- Shows the number of free bays at the front of a tabletop parking lot, beside a lettered name; read from 2 m. Ten a year.
- Datum: centre of the footprint on the base; x right, y rear, mm. The base ends at y = -17.
- LED digit: 12.7 wide, 19 high, 8 deep, soldered to the front of a circuit board 52 x 22 x 1.6.
- That board has two holes at mid-height, 30.5 apart, the left one 4 from its left edge, for 2 x 8 tapping screws driven from behind. The digit's centre lies 10.75 to the right of the right-hand hole, seen from the front, and 1.5 above the holes.
- A five-wire plug goes on from behind and is pulled off in lessons.
- Base: M2 T-nut barrels, 3.1 across and 1 proud, at (35.5, -7) and (-35.5, 7).
- Handled by pupils; no other load.

The plug needs room behind, so the housing is a PLA box with an open back, 60 x 25 x 45 mm, with 2 mm walls and a 5 mm face. Its front stands 4.5 mm inside the base's edge.

The window is 13.5 x 21 mm. It leaves 0.4 mm beside the digit, and its inner edges are chamfered to lead the digit in. Two bosses, 7 mm long, hold the circuit board 12 mm behind the front, which sets the digit's face 4 mm back. Their pilots are 7.4 mm deep for the 6.4 mm of screw that passes the board. A panel sunk 3 mm takes the lettering, and an arch 32 mm wide opens the face below.

Flanges 11 mm wide reach the T-nuts, with recesses that drop over the barrels. The box is printed face down: walls, flanges and bosses all rise from the front, and the sunk panel needs support.

The part in build123d (millimetres):

```python
"""Display housing."""

from build123d import *

M2_CLEAR = 2.4
PILOT_D = 1.6
LEAD_IN = 0.4
EDGE_BREAK = 0.3
M2_BARREL_D = 3.1
RECESS_PLAY, RECESS_DEPTH = 0.4, 1.3
FLANGE_W, FLANGE_D, FLANGE_T, FLANGE_R = 11, 25, 3, 3
HOUSING_W, HOUSING_H, HOUSING_WALL, FACE_T, ARCH_R, HOUSING_PITCH = 60, 45, 2, 5, 16, 14
WINDOW_W, WINDOW_H, WINDOW_Z, PANEL_W, PANEL_X, PANEL_DEPTH = 13.5, 21, 32.5, 35, -8.5, 3
DIGIT_T = 8
DIGIT_X = 19.25
DIGIT_SETBACK = 4
DIGIT_BOARD_Z = 31.5
DIGIT_SCREWS, BOSS_D, BOSS_PILOT = [(22, 0), (-8.5, 0)], 5.5, 7.4
DIGIT_BOARD_Y = -FLANGE_D / 2 + DIGIT_SETBACK + DIGIT_T
ON_Z = (Align.CENTER, Align.CENTER, Align.MIN)
UNDER_Z = (Align.CENTER, Align.CENTER, Align.MAX)


def corners(length, width):
    return [(i * length / 2, j * width / 2) for j in (-1, 1) for i in (-1, 1)]


def aimed(at, way, across=(1, 0, 0)):
    """A place whose z points along way and whose x lies nearest to across."""
    z = Vector(way).normalized()
    return Location(Plane(at, x_dir=Vector(across) - z * z.dot(Vector(across)), z_dir=z))


HOUSING_HOLES = corners(HOUSING_W + FLANGE_W, HOUSING_PITCH)


def flanges(width):
    """Plan of the two flanges beside a body of that width."""
    with BuildSketch() as plan:
        RectangleRounded(width + 2 * FLANGE_W, FLANGE_D, FLANGE_R)
        Rectangle(width, FLANGE_D, mode=Mode.SUBTRACT)
    return plan.sketch


def fixing_hole(hole_d, barrel_d, height):
    """A screw's hole with a chamfered mouth, and under it a recess that drops over the T-nut's barrel"""
    hole, recess = hole_d / 2, (barrel_d + RECESS_PLAY) / 2
    with BuildPart() as room:
        with BuildSketch(Plane.XZ):
            Polygon((0, 0), (recess + EDGE_BREAK, 0), (recess, EDGE_BREAK), (recess, RECESS_DEPTH), (hole, RECESS_DEPTH),
                    (hole, height - EDGE_BREAK), (hole + EDGE_BREAK, height), (0, height), align=None)
        revolve(axis=Axis.Z)
    return room.part


front, hole = Plane.XZ.offset(FLANGE_D / 2), fixing_hole(M2_CLEAR, M2_BARREL_D, FLANGE_T)
with BuildPart() as housing:
    Box(HOUSING_W, FLANGE_D, HOUSING_H, align=ON_Z)
    with Locations((0, FACE_T, 0)):  # open at the back
        Box(HOUSING_W - 2 * HOUSING_WALL, FLANGE_D, HOUSING_H - HOUSING_WALL, align=ON_Z, mode=Mode.SUBTRACT)
    extrude(flanges(HOUSING_W), amount=FLANGE_T)
    with Locations(*HOUSING_HOLES):
        add(hole, mode=Mode.SUBTRACT)
    with BuildSketch(front):
        Circle(ARCH_R)
        with Locations((DIGIT_X, WINDOW_Z)):
            Rectangle(WINDOW_W, WINDOW_H)
    extrude(amount=-FACE_T, mode=Mode.SUBTRACT)
    with BuildSketch(front):  # sunk panel for the sign
        with Locations((PANEL_X, WINDOW_Z)):
            Rectangle(PANEL_W, WINDOW_H)
    extrude(amount=-PANEL_DEPTH, mode=Mode.SUBTRACT)
    with Locations(*[aimed((-x, DIGIT_BOARD_Y, DIGIT_BOARD_Z + y), (0, 1, 0)) for x, y in DIGIT_SCREWS]):
        Cylinder(BOSS_D / 2, DIGIT_SETBACK + DIGIT_T - FACE_T, align=UNDER_Z)
        CounterSinkHole(PILOT_D / 2, PILOT_D / 2 + LEAD_IN, BOSS_PILOT, counter_sink_angle=90)
    with BuildSketch(front.offset(LEAD_IN - FACE_T)):  # leads the digit into its window
        with Locations((DIGIT_X, WINDOW_Z - LEAD_IN / 2)):
            Rectangle(WINDOW_W, WINDOW_H - LEAD_IN)
    extrude(amount=-LEAD_IN, taper=-45, mode=Mode.SUBTRACT)

result = housing.part
```
